Where a gripper finger's shaft meets an aluminium side plate, something has to carry the shaft and keep the finger central. Datum: the plate's inner face.

- Plate: a seat 11 across and 4 deep, with a 5.5 hole through the 2.8 mm of metal behind it.
- Shaft: 7.98 across. Its end must rest 2.5 inside the plate. An M5 screw comes through the plate from outside and pulls it with about 4 kN.
- Finger: its bush has a flange 15 across, which lies 2.54 in front of the plate. It should have 0.15 of play at each side, 0.3 in all.
- Sideways load from the shaft: 2.45 kN.
- The part must stay in the plate when the shaft is taken out.
- Open to damp; four in each gripper, 4,800 a year.

The screw's pull decides the form. The shaft's end has only about 18 mm² of contact, so 4 kN is 220 MPa, too near the yield of aluminium for a joint that must stay tight. A steel cup with a 1.5 mm floor takes that and passes it to the plate over about 62 mm², at 65 MPa.

The cup is turned from free-cutting 11SMnPb30, which suits a small part needed in thousands, and nickel plated with its fits masked. Its spigot is 11.03 across, a press fit that keeps it in the plate. The 8 mm bore holds the shaft over 4.9 mm of depth.

In front, a flange 15 across matches the bush's flange and stands 2.385 out from the plate, which leaves the 0.15 of play at that side. Behind the flange there is 0.1 of air, so the spigot always reaches the floor of its seat first.

The part in OpenSCAD (millimetres):

```openscad
// Pivot spacer. z = 0 faces the finger. The shaft's end is drawn on to its floor, which spreads the screw's force on the plate.

$fn = 96;

CLEARANCE = 5.5;  // M5
SINK = 0.3;  // countersink at tapped and reamed mouths
EDGE = 0.3;  // broken edge
PLATE_GAP = 22;
// each spacer is a steel cup, pressed in to the floor of its seat
SPACER_SEAT_D = 11;
SPACER_SEAT_L = 4;
SPACER_FLOOR = 1.5;
SPACER_PRESS = 0.03;  // its interference
SPACER_GAP = 0.1;  // the air behind its flange
SHAFT_BORE = 8;
JAW_SLOT = 15;  // the user's jaw takes a finger of 14.9 to 15.0 across
FINGER_W = JAW_SLOT - 0.07;  // before plating
BUSH_FLANGE_D = 15;
BUSH_FLANGE_T = 1;
END_PLAY = 0.15;
SPACER_OUT = (PLATE_GAP - FINGER_W) / 2 - BUSH_FLANGE_T - END_PLAY;  // how far a spacer stands out from its plate
SPACER_L = SPACER_OUT + SPACER_SEAT_L;

flange = BUSH_FLANGE_D / 2;
spigot = (SPACER_SEAT_D + SPACER_PRESS) / 2;
bore = SHAFT_BORE / 2;
screw = CLEARANCE / 2;
back = SPACER_OUT - SPACER_GAP;
floor = SPACER_L - SPACER_FLOOR;

// The half section of a round piece, from (radius, z) corners.
module section() {
    polygon([
        [bore + SINK, 0],
        [flange - EDGE, 0],
        [flange, EDGE],
        [flange, back - EDGE],
        [flange - EDGE, back],
        [spigot, back],
        [spigot, SPACER_L - EDGE],
        [spigot - EDGE, SPACER_L],
        [screw, SPACER_L],
        [screw, floor],
        [bore, floor],
        [bore, SINK]
    ]);
}

module spacer() {
    rotate_extrude() section();
}

spacer();
```
